Two 608 bearings, 22 mm outside, carry the root of a ball screw in a robot's forearm, and this piece shuts them into their flange, whose flat end face, 63 × 57 mm, is level with the front bearing. The 12 mm screw turns through it and pulls forward with up to 500 N, which reaches the piece through the bearing's outer ring, a land from 17.3 to 22 mm in diameter. When the forearm is drawn in, the ball nut's flange, 28 × 40 mm, comes to rest against it; ten a year are needed, inside a closed tube.

A flat plate that overlaps only the outer ring is enough, so I laser-cut it from 3.04 mm S235 and zinc it.

The hole is 18 mm. It covers the ring's land by 2 mm all round, and clears the inner ring and the turning screw.

Two M3 screws hold the plate, 18.5 mm either side of the axis, along the short side of the nut's flange. That flange reaches 14 mm out and the screw heads begin at 15.75, so the nut lands on flat steel and not on the heads.

The outline is 46 × 32 mm. Its weakest section runs through the hole, where 14 mm of width remains. Each screw takes 250 N, about 12 mm from the mean line of the ring's push: 3 N·m on 21.6 mm³, or 140 MPa. S235 bears that; a sheet of 1.9 mm would see 360 and yield.

The part in FreeCAD (millimetres):

```python
"""Bearing keeper. x runs forward along the screw's axis, and the flange's end face lies at x = 97; y runs along the short side of the nut's flange."""

import FreeCAD as App
import Part
from FreeCAD import Vector

FORE = Vector(1, 0, 0)


def pair(size):
    return (-size, size)


CLEAR = {3: 3.4, 4: 4.5, 5: 5.5, 6: 6.6, 8: 9, 10: 11}
PLATE_T = 3.04
ROOT_END = 97
KEEPER_SPOTS = [Vector(ROOT_END + PLATE_T, y, 0) for y in pair(18.5)]


def bore(shape, spots, d, depth):
    return shape.cut([Part.makeCylinder(d / 2, depth, spot, -FORE) for spot in spots])


def along_x(x0, x1, half_y, half_z, r):
    box = Part.makeBox(x1 - x0, 2 * half_y, 2 * half_z, Vector(x0, -half_y, -half_z))
    corners = [e for e in box.Edges if abs(e.CenterOfMass.x - (x0 + x1) / 2) < 0.01]
    return box.makeFillet(r, corners)


keeper = along_x(ROOT_END, ROOT_END + PLATE_T, 23, 16, 3)
keeper = bore(keeper, [Vector(ROOT_END + PLATE_T, 0, 0)], 18, PLATE_T)
keeper = bore(keeper, KEEPER_SPOTS, CLEAR[3], PLATE_T)

result = keeper
Part.show(result)
```
